Floor of a bench dispensing pump's case. It ties the case to the pump head and takes the mounting screws. Distances run back from the head's rear face, up from the underside and out from the centre plane.

- Head: M4 threads 32.5 mm out, 9 mm up. Their screws are driven through the case's open rear.
- Side panels: 1.5 mm 5052, inner faces 41 mm out. Their vents run from 31 to 87 mm back.
- Rear panel: inner face 124 mm back; its M3 screws, 22 mm out and 9 mm up, need threads.
- Bench: M4 screws from below, 25 mm out, 21.5 and 101.5 mm back.
- Motor mount overhead: underside 20 mm up.
- Loads: 28 N of weight. A 30 N sideways push 115 mm up puts 30 × 115 / 50 = 69 N on one pair of bench screws.
- Drips, 70 % ethanol, IP31.
- 300 a year, no tooling budget.

One piece of 1.5 mm 5052 sheet, laser-cut and folded, makes the floor and every joint to its neighbours without a special die.

- **Front lip:** 76 mm wide and 15 mm high, flat against the head, with two 4.5 mm screw holes. It passes 5 mm under the motor mount.
- **Rear lip:** only 54 mm wide, so it ends 27 mm out and leaves a straight path for the driver to the head screws at 32.5 mm. Its 4.2 mm holes take clinch nuts for the rear panel.
- **Side tabs:** four, 18 mm wide and 18 mm high, spot-welded to the side panels. They stand clear of the vents.
- **Mounting:** four 5.4 mm holes take blind M4 clinch nuts, whose closed tops keep liquid out. Their 0.9 mm shanks stay within the sheet, so the underside is flat.
- **Bends:** the reliefs are 1.2 mm wide, under the 2.5 mm probe of IP3X.

The case is anodised after welding, and the steel nuts go in last, because the bath would attack them.

CAD program (OpenSCAD, mm):

```openscad
// Base. y = 0 lies 48.5 mm ahead of the head's rear face, which is at y = HEAD_BACK.

$fn = 96;

WIDTH = 85;
LENGTH = 174;
SIDE = WIDTH / 2;
HEAD_BACK = 48.5;
SHEET = 1.5;
BEND_R = 1.5;
FOLD = SHEET + BEND_R;
INNER = SIDE - SHEET;
CASE_BACK = LENGTH - SHEET;
TAB_XS = [-22, 22];
TAB_RELIEF = 1.2;
FLANGE_H = 15;
FLANGE_HOLE_H = 9;
BASE_LIP_W = 54;
BASE_TAB_W = 18;
BASE_TAB_H = 18;
BASE_TAB_YS = [67, 154];
CASE_SCREW_X = 32.5;
MOUNTING_HOLES = [for (x = [-25, 25], y = [70, 150]) [x, y]];
CLINCH_D = 4.2;
CLINCH_M4_D = 5.4;
BOTH = [-1, 1];
eps = 0.01;

// Each flange: root, heading, width, height, and holes as [place along it, diameter].
tabs = [for (s = BOTH, y = BASE_TAB_YS)
    [[s * (INNER - FOLD), y], 90 - s * 90, BASE_TAB_W, BASE_TAB_H, []]];
lips = [
    [[0, HEAD_BACK + FOLD], -90, 2 * (INNER - FOLD), FLANGE_H,
        [[-CASE_SCREW_X, 4.5], [CASE_SCREW_X, 4.5]]],
    [[0, CASE_BACK - FOLD], 90, BASE_LIP_W, FLANGE_H,
        [for (x = TAB_XS) [x, CLINCH_D]]]
];

// A rectangle between two pairs of limits.
module span(xs, ys) {
    translate([min(xs), min(ys)])
        square([abs(xs[1] - xs[0]), abs(ys[1] - ys[0])]);
}

function arc(r, from, to, steps = 24) =
    [for (i = [0 : steps])
        let (a = from + (to - from) * i / steps)
        [r * cos(a), FOLD + r * sin(a)]];

// A flange folded up from a sheet that ends at x = 0.
module flange(width, height, holes) {
    difference() {
        rotate([90, 0, 0])
            linear_extrude(width, center = true)
                polygon(concat(
                    [[-eps, 0]],
                    arc(FOLD, -90, 0),
                    [[FOLD, height], [BEND_R, height]],
                    arc(BEND_R, 0, -90),
                    [[-eps, SHEET]]
                ));
        for (hole = holes)
            translate([BEND_R - eps, hole[0], FLANGE_HOLE_H])
                rotate([0, 90, 0])
                    cylinder(d = hole[1], h = SHEET + 2 * eps);
    }
}

// A flat with flanges.
module folded(flanges) {
    linear_extrude(SHEET)
        children();
    for (f = flanges)
        translate(f[0])
            rotate(f[1])
                flange(f[2], f[3], f[4]);
}

// A flat across the case, notched and relieved for its flanges.
module notched(start, flanges, holes = [], half = INNER, end = CASE_BACK) {
    difference() {
        span([-half, half], [start, end]);
        for (f = flanges)
            translate(f[0])
                rotate(f[1]) {
                    width = f[2];
                    span([0, 2 * FOLD], [-width / 2 - TAB_RELIEF, width / 2 + TAB_RELIEF]);
                    for (s = BOTH)
                        span([-0.5, FOLD], [s * width / 2, s * (width / 2 + TAB_RELIEF)]);
                }
        for (hole = holes)
            translate(hole)
                circle(d = CLINCH_M4_D);
    }
}

folded(concat(lips, tabs))
    notched(HEAD_BACK, concat(lips, tabs), MOUNTING_HOLES);
```
